- A router spindle needs a nut that clamps its front bearings' inner rings on the shaft and keeps dust out of them without rubbing.
- Positions in mm from the bearings' front face, plus toward the tool.
- Shaft: right-hand M25×1.5 thread from 2 to 10. Spanner flats start at 12 and must stay free.
- Bearing at 0: the inner ring is 25 to 31 in diameter. The outer ring and seal stand still.
- A fixed ring surrounds the nut: bore 37.6 from 0.5 to 4.3, then 42.6 up to its front face at 6.5.
- The nut is tightened from the front, with the fixed ring already in place.
- The assembled rotor's last balance correction at the front end is made on this part, by adding small weights from the front.
- Speed 24,000 rpm, anticlockwise seen from the tool. Cutting pushes 200 N rearward through the nut.
- Surroundings: fine wood dust and aluminium chips, no liquid jet.
- Make 5,000 a year.

At 24,000 rpm a rubbing seal would heat and wear, so the nut seals by close steps instead. It is C45, turned and drilled, then blackened.

- **Clamping face.** Only the face from 25 to 31 mm touches the bearing. Outside that it stands back 0.5 mm, clear of the still outer ring and seal.
- **Labyrinth.** Diameters of 37 and 42 mm run in the fixed ring with 0.3 mm a side. The step at 4.5 and the disc's back at 6.7 leave 0.2 mm between faces. All steps open toward the front, so the nut screws straight in.
- **Disc, 47 mm.** It covers the mouth of the labyrinth and throws dust outward at π × 0.047 × 400 = 59 m/s.
- **Holes.** Twelve M3 holes in the front face take a pin spanner, then the balancing screws.
- **Length, 11 mm.** It covers the shaft's thread and stops 1 mm short of the flats.
- **Locking.** Starting tightens the right-hand thread, but ramping down pulls the other way, so locking compound holds it.

The model, in build123d:

```python
"""Locknut. Clamps the front inner rings, and flings dust off the labyrinth."""

from math import dist
from build123d import *

LABYRINTH = 0.2
PITCH = {3: 0.5, 4: 0.7}
B7005 = FRONT_BORE, FRONT_INNER, FRONT_OUTER, FRONT_D, FRONT_W, FRONT_CORNER = 25, 31, 41, 47, 12, 0.6
FRONT_SET = 2 * FRONT_W
NOSE_L = 15.5
FLANGE_T = 9
SPIGOT_L, SHOULDER_T = 8.5, 2.5
NOSE_Z = FLANGE_T + NOSE_L
SEAT_Z = SHOULDER_T - SPIGOT_L
RETAINER_L = NOSE_Z - SEAT_Z - FRONT_SET
HUB_D = 37
STEP_D = 42
STEP_Z = 4.5
DISC_D, DISC_FACE_D, DISC_CONE, LOCKNUT_L = 47, 37, 2, 11
TRIM_HOLES, TRIM_R, TRIM_TAP = 12, 15.5, 5
LAND = 0.5  # raised face that touches one bearing ring only
ER_THREAD = 25


def chamfered(rows):
    """(radius, z) corners from (diameter, z) rows; a third number chamfers that corner."""
    points, corners = [(row[0] / 2, row[1]) for row in rows], []
    for i, (row, p) in enumerate(zip(rows, points)):
        if len(row) == 2:
            corners.append(p)
            continue
        for q in (points[i - 1], points[(i + 1) % len(points)]):
            corners.append(tuple(a + (b - a) * row[2] / dist(p, q) for a, b in zip(p, q)))
    return corners


def half_section(*rows):
    """The section of a turned piece, ready to revolve."""
    with BuildSketch(Plane.XZ) as sketch:
        Polygon(*chamfered(rows), align=None)
    return sketch.sketch


def drill_depth(size, depth):
    """The full-diameter depth of the core hole under a thread of this depth."""
    return depth + 2.5 * PITCH[size]


def tapped(size, depth):
    """Cuts a blind tapped hole, with its core hole and drill point, at the current places."""
    core, floor = size - PITCH[size], -drill_depth(size, depth)
    with BuildPart(mode=Mode.PRIVATE) as hole:
        revolve(half_section((0, 0), (size, 0), (size, -depth), (core, -depth), (core, floor), (0, floor - 0.3 * core)))
    add(hole.part, mode=Mode.SUBTRACT)


back = RETAINER_L + LABYRINTH
with BuildPart() as locknut:
    revolve(half_section(
        (ER_THREAD, 0), (FRONT_INNER, 0), (FRONT_INNER, LAND), (HUB_D, LAND), (HUB_D, STEP_Z), (STEP_D, STEP_Z), (STEP_D, back),
        (DISC_D, back), (DISC_D, LOCKNUT_L - DISC_CONE), (DISC_FACE_D, LOCKNUT_L), (ER_THREAD, LOCKNUT_L)))
    with Locations((0, 0, LOCKNUT_L)), PolarLocations(TRIM_R, TRIM_HOLES):  # for the pin spanner and balancing screws
        tapped(3, TRIM_TAP)

result = locknut.part
```
